After each cut, the handles of this hand punch must open by themselves. Design the spring that does it.

It sits round the pivot rivet, 4.8 mm in diameter, inside a lever with 10.46 mm between its walls. Take the pivot axis as datum, in mm, with the handles open. The upper handle's inner face can be pushed at (23.5, 7.4) and the lower handle's at (5.4, -28.8). Closing turns the upper handle 23.5° toward the lower one.

At the palm, 95 mm from the pivot, the user should feel between 1 and 5 N over the whole stroke, so the torque must stay between 95 and 475 N·mm. The handles must not rattle when open. It is hidden, lightly oiled, and pushed up into the joint before the rivet goes through. 100,000 a year.

A torsion coil round the rivet uses room that is already there and pushes straight on both handles. I coil it from 1.5 mm patented spring wire at 7.5 mm mean diameter, an index of 5, and stress relieve it. The bore is 6.0 mm open and about 5.9 mm wound, so it never grips the rivet. Some 4.3 turns are 8.1 mm long and fit between the walls.

The legs are 24 and 29 mm long and lie along the insides of the handles. Counting their flex, the rate is about 7.5 N·mm per degree. The shape shown is the fitted one. Free, the legs stand 20° wider, which gives 150 N·mm with the handles open and stops the rattle. Closed, at 43.5°, it gives 326 N·mm. That is 1.6 to 3.4 N at the palm. Closing winds the coil tighter, the direction its bends prefer.

The part in CadQuery (millimetres):

```python
"""Return spring."""

from math import cos, radians, sin
import cadquery as cq

WIRE, COIL_R, COIL_PITCH, COILS, LEGS = 1.5, 3.75, 1.55, 4, ((24, 6.8), (29, -70.6))


def polar(r, angle):
    return cq.Vector(r * cos(radians(angle)), r * sin(radians(angle)), 0)


COIL_TURN = 360 * COILS + 180 + LEGS[1][1] - LEGS[0][1]


def coil(share):
    return polar(COIL_R, LEGS[0][1] + 90 + COIL_TURN * share) + cq.Vector(0, 0, COIL_PITCH * COIL_TURN / 360 * (share - 0.5))


LEG_TIPS = [coil(end) + polar(*leg) for end, leg in enumerate(LEGS)]
points = 100

tangents = [polar(-1, LEGS[0][1]), polar(1, LEGS[1][1])]
path = cq.Wire.assembleEdges(
    [
        cq.Edge.makeLine(LEG_TIPS[0], coil(0)),
        cq.Edge.makeSpline([coil(k / points) for k in range(points + 1)], tangents=tangents, scale=False),
        cq.Edge.makeLine(coil(1), LEG_TIPS[1]),
    ]
)

result = (
    cq.Workplane(cq.Plane(origin=LEG_TIPS[0], xDir=(0, 0, 1), normal=tangents[0]))
    .circle(WIRE / 2)
    .sweep(path, transition="transformed")
)
```
